A hand tool needs a core that joins its striking head to its grip. Take the core's upper end as datum; "behind" and "in front" refer to a flat sheet-metal back that runs down beside it.

- Upper end: in a socket 8.1 mm wide and 8 mm deep, pointing straight down, its axis 14 mm in front of the sheet.
- 61 mm down, the core must touch the sheet, which is steel, and be fixed to it. Ribs 2 mm high leave the sheet flat only from 53.5 to 71 mm down.
- 132 mm down it passes a slot of 8.6 × 10.6 mm, centred 19.4 mm in front of the sheet. It must be threaded through from above.
- From there it runs straight, leaning 5.5° away from the sheet, to 259 mm down. A grip holds it at 155 mm and near its end.
- Load: 50 N at the upper end, square to the sheet.
- Yearly need: 50,000.

The bending moment peaks at the upper hold of the grip: 50 × 155 = 7,750 N·mm. Round rod of 8 mm fits the socket and carries this at 154 MPa. S355 yields at 355 MPa and welds easily, so it is enough.

The upper end stands 14 mm off the sheet, yet the core has to touch the sheet 61 mm down. A V kink does this in one piece. Its legs slope 42° from the upright and its outer curve just reaches the sheet. Where the rib crests begin, the rod has already curved away past their 2 mm height.

A CNC bender makes the three bends with one tool. They share a centre-line radius of 10 mm, which is 6 mm inside, or three quarters of the rod's diameter. The lower leg stays straight, so it threads through the slot. Both ends have a 0.5 mm chamfer to enter the socket and the grip.

The model, in CadQuery:

```python
"""Shank.

The origin is where it touches the sheet: x points in front, y up, and the upper end is at y = 61.
Heights named _Z are from the tool's foot, 270.5 below the upper end.
"""

from math import cos, radians, sin
import cadquery as cq

HEAD_Z = 270.5  # axis of the head
KINK_Z = 209.5  # where the shank touches the sheet
FOOT_Z = 11.2  # lower end of the shank
HEAD_D = 16
SOCKET_DEPTH = 8
SHANK_D = 8
SHANK_R = 10  # the tightest bend that the rod bears
SHANK_CHAMFER = 0.5
SHANK_X, KINK_ANGLE, LEAN = 14, 42, 5.5


def polar(length, angle):
    return cq.Vector(length * cos(radians(angle)), length * sin(radians(angle)))


KINK = cq.Vector(SHANK_D / 2 + SHANK_R - SHANK_R / cos(radians(KINK_ANGLE)), 0)
KINK_LEG = (SHANK_X - KINK.x) / sin(radians(KINK_ANGLE))
SHOULDER = KINK + polar(KINK_LEG, 90 - KINK_ANGLE)
WAIST = KINK + polar(KINK_LEG, KINK_ANGLE - 90)
SHANK_TOP = cq.Vector(SHANK_X, HEAD_Z - HEAD_D / 2 + SOCKET_DEPTH - KINK_Z)
SHANK_FOOT = WAIST + polar((KINK_Z + WAIST.y - FOOT_Z) / cos(radians(LEAN)), LEAN - 90)

path = cq.Wire.makePolygon([SHANK_TOP, SHOULDER, KINK, WAIST, SHANK_FOOT]).fillet(SHANK_R)

shank = (
    cq.Workplane("XZ", origin=SHANK_TOP.toTuple())
    .circle(SHANK_D / 2)
    .sweep(path)
    .faces("%PLANE")
    .edges()
    .chamfer(SHANK_CHAMFER)
)

result = shank
```
